An impeller under an oven's roof circulates hot air. The baffle below it separates the air going up from the air coming down, and spreads the latter over the heaters.

Datum: impeller axis and underside of the roof, in mm; y to the rear.

- Impeller 115 across; its blades end 18 below the roof.
- Heater tubes run below, their tops 37 down.
- Free room: x ±161, y ±109.
- It hangs on four M4 bolts at x ±120, y ±85, with spacers 23 long and 8 across between it and the roof.
- Two 5 mm stems pass at x 75 and x -130, both at y 0.
- A heater guard is welded under it between y -104 and -96, along its whole length; no openings there.
- No 12 mm finger may reach the impeller.
- 280 °C, flux fumes; 2,000 a year.

It is a tray of 0.8 mm 304, 304 x 212, punched on a turret and folded. Repeated round holes and slots suit standard punches, so it needs no die of its own.

Air rises through an eye 80 across under the impeller. The eye is filled with slots 5 wide, about 2,800 mm² in all, which stop a finger. Most of it returns through 96 holes of 8 mm on a 20 mm grid, 4,800 mm² together. The grid starts outside the impeller, so air isn't drawn straight back, and skips places near bolts and stems. Its front row ends at y -94 and leaves the guard's strip whole.

The stems pass through 8 mm holes with 1.5 all round. Rims on all four edges rise 22.8 mm. They stiffen the sheet and close the space below the roof to fingers from the side. They also hold the air to the holes: they end 1 mm below the roof, and over 1,016 mm of rim that gap comes to about 1,000 mm², a sixth of all the openings that the air can fall through. Rims of 20 would leave 3.8 or 3,900 mm², nearly as much as the holes, and a good part of the air would fall past the edges and miss the heaters.

The part in CadQuery (millimetres):

```python
"""Baffle. Air rises through the slotted eye to the impeller and falls through the holes; its rim keeps fingers out.

The origin lies on the impeller's axis, at the sheet's underside, 23.8 below the roof; z points up.
"""

import math
import cadquery as cq

SIDES = (1, -1)
CLEAR_M4 = 4.5
LINER_T = 0.8
STAY_X, STAY_Y = 120, 85  # the bolts that it hangs on
BAFFLE_W, BAFFLE_L, PLENUM = 304, 212, 23
RIM_GAP = 1  # between the rims and the roof; more would let the air past the holes
BAFFLE_HOLE, BAFFLE_PITCH, EYE_D = 8, 20, 80
GRILLE_SLOT, GRILLE_PITCH = 5, 7.5
IMPELLER_D = 115
PROBE_X = 75
CUTOUT_X = -130
INSET = 2.5 * LINER_T  # the flanges stop this far short of the corners


def corners(wide, high):
    return [(a * wide / 2, b * high / 2) for a in SIDES for b in SIDES]


def flange(wide, run, high, t):
    """A square flange, inside radius t, on the +x edge of a plate so wide."""
    edge = wide / 2
    return (
        cq.Workplane("XZ")
        .moveTo(edge, high)
        .lineTo(edge, 2 * t)
        .tangentArcPoint((edge - 2 * t, 0), relative=False)
        .lineTo(edge - 3 * t, 0)
        .lineTo(edge - 3 * t, t)
        .lineTo(edge - 2 * t, t)
        .tangentArcPoint((edge - t, 2 * t), relative=False)
        .lineTo(edge - t, high)
        .close()
        .extrude(run / 2, both=True)
    )


def grille(plate, x, y, d, slot=GRILLE_SLOT, pitch=GRILLE_PITCH):
    """Two banks of slots that fill a circle."""
    rows = int(d / pitch) - 1
    for k in range(rows):
        rise = (k - (rows - 1) / 2) * pitch
        length = round(math.sqrt(d * d / 4 - rise * rise)) - 2
        slots = (
            cq.Workplane("XY")
            .pushPoints([(x + s * (length / 2 + 1.5), y + rise) for s in SIDES])
            .slot2D(length, slot)
            .extrude(LINER_T)
        )
        plate = plate.cut(slots)
    return plate


bolts, stems = corners(2 * STAY_X, 2 * STAY_Y), [(PROBE_X, 0), (CUTOUT_X, 0)]
columns, rows = BAFFLE_W // BAFFLE_PITCH - 1, BAFFLE_L // BAFFLE_PITCH
grid = [
    ((i - (columns - 1) / 2) * BAFFLE_PITCH, (j - (rows - 1) / 2) * BAFFLE_PITCH)
    for i in range(columns)
    for j in range(rows)
]
holes = [
    p
    for p in grid
    if math.hypot(*p) > (IMPELLER_D + BAFFLE_PITCH) / 2
    and all(math.dist(p, b) > 1.5 * BAFFLE_HOLE for b in bolts + stems)
]

wide, long = BAFFLE_W - 2 * INSET, BAFFLE_L - 2 * INSET
baffle = (
    cq.Workplane("XY")
    .rect(wide, long)
    .pushPoints(holes + stems)
    .circle(BAFFLE_HOLE / 2)
    .pushPoints(bolts)
    .circle(CLEAR_M4 / 2)
    .extrude(LINER_T)
)
baffle = grille(baffle, 0, 0, EYE_D)

rim = PLENUM + LINER_T - RIM_GAP  # from the sheet's underside
east = flange(BAFFLE_W, long, rim, LINER_T)
north = flange(BAFFLE_L, wide, rim, LINER_T).rotate((0, 0, 0), (0, 0, 1), 90)
for side in (east, north):
    baffle = baffle.union(side).union(side.rotate((0, 0, 0), (0, 0, 1), 180))

result = baffle
```
